A robot's 4.8 kg battery slides forward along a flat tray against a lip, and something must hold it there yet come away without tools at every battery change. With the battery's rear face as zero, the tray has two M5 studs, 14 mm high, 21.5 mm behind it and 114 mm either side of the centre; the tray is 256 mm wide, the battery's handle sticks out from 80 mm above it, and a foam pad 160 × 22 mm, 5 mm thick and squeezed to 3.2 mm, takes up the battery's tolerance. Allow a 3 g knock, 141 N, and a supply of 10 a year.

A folded angle is enough: the foot drops over the studs under wing nuts, and the upright presses the pad against the battery. I cut it from 2 mm 5052 sheet and make one bend, as wide as the tray.

The hole centres are 18.3 mm from the upright's face, which puts that face 3.2 mm behind the battery and sets the pad's squeeze. The upright is 30 mm high. Above the bend it has 26 mm of flat for the 22 mm pad, and it stays far below the handle.

In a knock the bar bends between the studs, 228 mm apart: 141 × 228 / 4 = 8.0 Nm if all the force were in the middle. The foot has 28 mm of flat beyond the bend, which resists on edge. Alone it sees 8,000 / 261 = 31 MPa, so thicker sheet would gain nothing.

The model, in CadQuery:

```python
"""Battery stop. y = 0 is the upright's face toward the battery, 3.2 behind the battery's rear face, and z = 0 is the tray's top.
BATTERY_Y and STOP_STUD_Y are measured from the robot's drive axle."""

import cadquery as cq

SIDES = (-1, 1)  # left, right
CLEAR = {3: 3.4, 4: 4.5, 5: 5.5, 6: 6.6, 8: 9, 10: 11}  # clearance holes
SHEET = 2
BEND_R = 2
FOLD = SHEET + BEND_R
GASKET_SET = 3.2
BATTERY, BATTERY_Y = (181, 165, 170), 285
BATTERY_TRAY_W = 256
BATTERY_LIP = 30
STOP_BAR_Y = BATTERY_Y + BATTERY[1] / 2 + GASKET_SET
STOP_BAR_FOOT = 32
TRAY_STUD_X = 114
STOP_STUD_Y = 389

STOP_STUDS = [(s * TRAY_STUD_X, STOP_STUD_Y) for s in SIDES]

# An angle behind the battery, under two wing nuts; it presses the battery against the tray's lip
stop = (
    cq.Workplane("YZ")
    .moveTo(STOP_BAR_FOOT, 0)
    .lineTo(STOP_BAR_FOOT, SHEET)
    .lineTo(FOLD, SHEET)
    .tangentArcPoint((SHEET, FOLD), relative=False)
    .lineTo(SHEET, BATTERY_LIP)
    .lineTo(0, BATTERY_LIP)
    .lineTo(0, FOLD)
    .tangentArcPoint((FOLD, 0), relative=False)
    .close()
    .extrude(BATTERY_TRAY_W / 2, both=True)
)
holes = (
    cq.Workplane("XY")
    .pushPoints([(u, y - STOP_BAR_Y) for u, y in STOP_STUDS])
    .circle(CLEAR[5] / 2)
    .extrude(SHEET)
)

result = stop.cut(holes)
```
